Three cameras ride in a tilting head on top of a patrol robot. Design the head's housing; a flat face plate closes its front.

Datum: the head's centre on the tilt axis, x forward, y left, z up.
- A tilt servo enters from the left: body 46 mm across from y = 62 to 22, output face at y = 18, with four M3 threads on a 20 mm circle and a 10 mm cable bore. The screws go in from the right. Peak torque 4 N m.
- The arm that holds the servo has its inner face at y = 62, and its cross-piece lies 94 behind the axis. Between cross-piece and head a 6 mm cable runs across to the arm, its centre 74 behind the axis. The head tilts 60 degrees up and 45 down.
- Cameras: 30 mm square, 40 long, at (y, z) = (22, 16), (-22, 16) and (0, -20), fixed to the face plate.
- Face plate: 104 × 96, sealed at x = 72, with three 2.9 mm tapping screws at (0, 39) and (±34, -26).
- Rain and sun. 100 a year.

A hollow, rounded body with a deep cup in its side would need a costly mould with slides, which a hundred a year can't repay. Printed in PA12 powder it needs no tool at all. Bare, though, PA12 yellows and turns brittle in the sun, so the outside gets a white, UV-resistant two-pack polyurethane paint. The cup and the screw holes are masked, so that the servo bolts on to bare plastic. The paint is at most 0.1 mm thick, which the gap to the cable can spare.

The servo is 44 mm long, so I sink it into the head: a 48 mm cup on the left ends in a 4 mm floor at y = 18, where the output bolts on. That keeps the head's weight close to the servo. At 4 N m each screw pushes 100 N on the floor, about 8 MPa. Opposite, a 28 mm hole lets the screwdriver through and is closed by a rubber plug.

The walls are 2.5 mm, but the front is 7.5 thick so that the tapping screws hold. It has 31 mm square openings for the cameras, joined in the middle. The body tapers toward the back and stays within 70 mm of the axis there, so it swings clear of the cable, whose near side is at 71, and of the arm.

CAD program (CadQuery, mm):

```python
"""Head shell. The tilt servo reaches into a cup in its left side; a plug opposite covers the screws."""

import cadquery as cq

CLEAR = {3: 3.4, 4: 4.5, 5: 5.5, 6: 6.6, 8: 9}  # ISO 273 medium
SERVO_D = 46
SERVO_OUT = 44
SERVO_BORE = 10
SERVO_OUT_PCD = 20
GIMBAL_T = 4
TILT_Y = 62
HEAD_ROWS = ((-62, 44, 50, 20), (-48, 88, 98, 38), (-18, 113, 125, 44), (22, 116, 128, 42), (72, 104, 96, 30))  # x, width, height, corner
HEAD_WALL = 2.5
HEAD_PLUG = 28
CAMERA = 30
FACE_SCREWS = ((0, 39), (34, -26), (-34, -26))
CAMERAS = {"Night camera": (22, 16, 16), "Telephoto camera": (-22, 16, 20), "Thermal camera": (0, -20, 18)}  # y, z, lens


def oblong(length, width, r, x=0):
    outline = cq.Workplane("XY").rect(length, width).val()
    return outline.fillet2D(r, outline.Vertices()).moved(cq.Plane.named("YZ", origin=(x, 0, 0)).location)


def servo_holes(plane, pcd, wall):
    """Four screws and the cable's way, into the face that the plane lies on."""
    screws = cq.Workplane(plane).polarArray(pcd / 2, 45, 360, 4).circle(CLEAR[3] / 2).extrude(-wall)
    return screws.union(cq.Workplane(plane).circle(SERVO_BORE / 2).extrude(-wall))


def head_body(inset):
    last = len(HEAD_ROWS) - 1
    rows = []
    for k, (x, w, h, r) in enumerate(HEAD_ROWS):
        side = inset * (1 + (k < 2) / 2)
        rows.append(oblong(w - 2 * side, h - 2 * side, r - side, x + inset * (k == 0) - 3 * inset * (k == last)))
    return cq.Workplane(obj=cq.Solid.makeLoft(rows))


HEAD_FRONT, HEAD_SEAT, HEAD_SIDE = HEAD_ROWS[-1][0], TILT_Y - SERVO_OUT, 59

seat = cq.Plane.named("ZX", origin=(0, HEAD_SEAT, 0))
plug = cq.Plane.named("ZX", origin=(0, -HEAD_SIDE, 0))
front = cq.Plane.named("YZ", origin=(HEAD_FRONT, 0, 0))

cup_boss = (
    cq.Workplane(seat)
    .workplane(offset=-GIMBAL_T)
    .circle(SERVO_D / 2 + 4)
    .extrude(HEAD_SIDE - HEAD_SEAT + GIMBAL_T)
)
plug_boss = cq.Workplane(plug).circle(HEAD_PLUG / 2 + 4).extrude(7)

camera_seats = (
    cq.Workplane(front)
    .pushPoints([c[:2] for c in CAMERAS.values()])
    .rect(CAMERA + 1, CAMERA + 1)
    .extrude(-10)
    .edges("|X")
    .fillet(2)
)
camera_middle = cq.Workplane(front).center(0, 8).rect(CAMERA - 2, CAMERA + 2).extrude(-10)

piece = (
    head_body(0)
    .cut(head_body(HEAD_WALL))
    .union(cup_boss)
    .union(plug_boss)
    .cut(cq.Workplane(seat).circle((SERVO_D + 2) / 2).extrude(TILT_Y))
    .cut(cq.Workplane(plug).circle(HEAD_PLUG / 2).extrude(12))
    .cut(servo_holes(seat, SERVO_OUT_PCD, GIMBAL_T))
    .cut(camera_seats.union(camera_middle))
    .cut(cq.Workplane(front).pushPoints(FACE_SCREWS).circle(2.3 / 2).extrude(-9))
)

# After printing, the outside is painted against UV, at most 0.1 thick; the cup and the screw holes are masked
result = piece
```
